The rear plate of a swinging box has to line up the two plates that carry the box's pivot pin. Sizes run from the box's middle (right positive) and its bottom edge.

The floor is 10 mm thick at the bottom, with a 4 mm dowel hole at −65 mm, a dowel slot 6 mm long sideways at 65 mm and M4 threads at ±130 mm, all at height 5 mm. The shelf is 80 mm wide, from 74 to 84 mm, with a like hole at −32 mm, a like slot at 32 mm and M5 threads at ±20 mm, all at height 79 mm. A 40 mm wide arm enters from behind below the shelf and swings ±12° about an axis 23 mm inside the rear face. Side walls take M5 at ±187 mm, heights 19 and 113 mm. A flanged bush with an 18 mm seat sits at −105 / 30 mm. Tubes pass a grommet for a 40 × 20 mm slot at 56 / 105 mm. The lid is 390 mm wide and 32 mm high, with its top at 132 mm and 10 mm corners. A cylinder may load one dowel with 402 N. One piece.

Accuracy sits in four dowel seats; the rest of the plate is an outline with openings. I cut it from 6 mm 6061-T6 and ream the seats 0.02 mm under size, so that the 4 mm dowels stay put. If one dowel takes all 402 N, the bearing stress behind the seat's 0.4 mm lead-in is 402 / (4 × 5.6) = 18 MPa, so 6 mm is enough.

The arm needs a way in. A notch 80 mm wide runs from the bottom edge up to the shelf's underside at 74 mm. At ±12° the arm moves about 5 mm sideways in this plane, which leaves over 10 mm on each side.

The shelf's screws and dowels lie 5 mm above the notch, so the metal there is narrow, but the shelf backs it. The bush seat is reamed to 18 mm. The outline follows the lid's 390 mm width, its top at 132 mm and its rounded corners.

CAD program (FreeCAD, mm):

```python
"""Box back. x = 0 is the box's middle, and z = 0 lies 55 mm above its bottom edge. The rear face is at y = 0, and the box's inside lies toward -y."""

import math

import FreeCAD as App
import Part
from FreeCAD import Vector

Y = Vector(0, 1, 0)
INWARD = Vector(0, -1, 0)
SIDES = (-1, 1)
CLEAR = {3: 3.4, 4: 4.5, 5: 5.5, 6: 6.6, 8: 9, 10: 11}
BUSH = {8: (10, 15, 9.5), 10: (12, 18, 12), 16: (18, 24, 12)}  # ISO 3547 by shaft: seat, flange, length
DOWEL_PRESS = 0.02
BOX_W = 390
BOX_BOTTOM = -55
BOX_TOP = 77
BOX_BACK_T = 6
BOX_SIDE_T = 12
BOX_FLOOR_T = 10
LID_T = 2
LID_R = 8
BOX_SIDE_X = BOX_W / 2 - LID_T - BOX_SIDE_T / 2
BOX_CORNERS = [(s * BOX_SIDE_X, z) for s in SIDES for z in (-36, 58)]
SHELF_Z = 19
SHELF_SCREW_X = 20
BOX_WAY = (56, 50)
BOX_WAY_SIZE = (40, 20)
BOX_DOWEL, SHELF_DOWEL_X, FLOOR_DOWEL_X, FLOOR_SCREW_X = (4, 14), 32, 65, 130  # floor and shelf are dowelled to the back, so that their bores are in line
BOX_DOWELS = [(s * x, z + BOX_FLOOR_T / 2) for s in SIDES for x, z in ((FLOOR_DOWEL_X, BOX_BOTTOM), (SHELF_DOWEL_X, SHELF_Z))]
CRANK_X = -105
CRANK_Z = -25


def outline(corners):
    """A face in the XZ plane from square (x, z) or (x, z, radius) corners."""
    points = [Vector(c[0], 0, c[1]) for c in corners]
    ends = []
    arcs = []
    for i, corner in enumerate(corners):
        p = points[i]
        r = corner[2] if len(corner) > 2 else 0
        if not r:
            ends.append((p, p))
            arcs.append(None)
            continue
        a = (points[i - 1] - p).normalize()
        b = (points[(i + 1) % len(points)] - p).normalize()
        start, end = p + a * r, p + b * r
        middle = p + (a + b) * (r * (1 - math.sqrt(0.5)))
        ends.append((start, end))
        arcs.append(Part.Arc(start, middle, end).toShape())
    edges = []
    for i, arc in enumerate(arcs):
        if arc:
            edges.append(arc)
        edges.append(Part.LineSegment(ends[i][1], ends[(i + 1) % len(ends)][0]).toShape())
    return Part.Face(Part.Wire(edges))


def slot(centre, size):
    """A lying slot in the XZ plane, by its overall size."""
    x, z = centre
    r = size[1] / 2
    h = size[0] / 2 - r
    a, b = Vector(x - h, 0, z - r), Vector(x + h, 0, z - r)
    c, d = Vector(x + h, 0, z + r), Vector(x - h, 0, z + r)
    return Part.Face(Part.Wire([
        Part.LineSegment(a, b).toShape(),
        Part.Arc(b, Vector(x + h + r, 0, z), c).toShape(),
        Part.LineSegment(c, d).toShape(),
        Part.Arc(d, Vector(x - h - r, 0, z), a).toShape(),
    ]))


def drill(body, points, along, d, depth, sink=0):
    """Through holes that enter at the points, with a 90 degree countersink if sink is given."""
    for point in points:
        start = Vector(*point) - along
        body = body.cut(Part.makeCylinder(d / 2, depth + 2, start, along))
        if sink:
            body = body.cut(Part.makeCone(sink / 2 + 1, d / 2 - 1, (sink - d) / 2 + 2, start, along))
    return body


def clearance(body, points, along, m, depth):
    return drill(body, points, along, CLEAR[m], depth)


def reamed(body, points, along, d, depth):
    return drill(body, points, along, d, depth, sink=d + 0.8)


def dowel_seat(body, point, along, d, depth):
    return drill(body, [point], along, d - DOWEL_PRESS, depth, sink=d + 0.8)


plate = outline([
    (BOX_W / 2, BOX_BOTTOM, 2),
    (BOX_W / 2, BOX_TOP, LID_R + LID_T),
    (-BOX_W / 2, BOX_TOP, LID_R + LID_T),
    (-BOX_W / 2, BOX_BOTTOM, 2),
    (-40, BOX_BOTTOM),
    (-40, SHELF_Z, 3),
    (40, SHELF_Z, 3),
    (40, BOX_BOTTOM),
]).extrude(INWARD * BOX_BACK_T)
plate = reamed(plate, [(CRANK_X, -BOX_BACK_T, CRANK_Z)], Y, BUSH[16][0], BOX_BACK_T)

# the way for the swing cylinder's tubes and leads
plate = plate.cut(slot(BOX_WAY, BOX_WAY_SIZE).extrude(INWARD * BOX_BACK_T))

plate = clearance(plate, [(x, 0, z) for x, z in BOX_CORNERS + [(s * SHELF_SCREW_X, SHELF_Z + BOX_FLOOR_T / 2) for s in SIDES]], INWARD, 5, BOX_BACK_T)
plate = clearance(plate, [(s * FLOOR_SCREW_X, 0, BOX_BOTTOM + BOX_FLOOR_T / 2) for s in SIDES], INWARD, 4, BOX_BACK_T)
for x, z in BOX_DOWELS:
    plate = dowel_seat(plate, (x, 0, z), INWARD, BOX_DOWEL[0], BOX_BACK_T)

result = plate
Part.show(result)
```
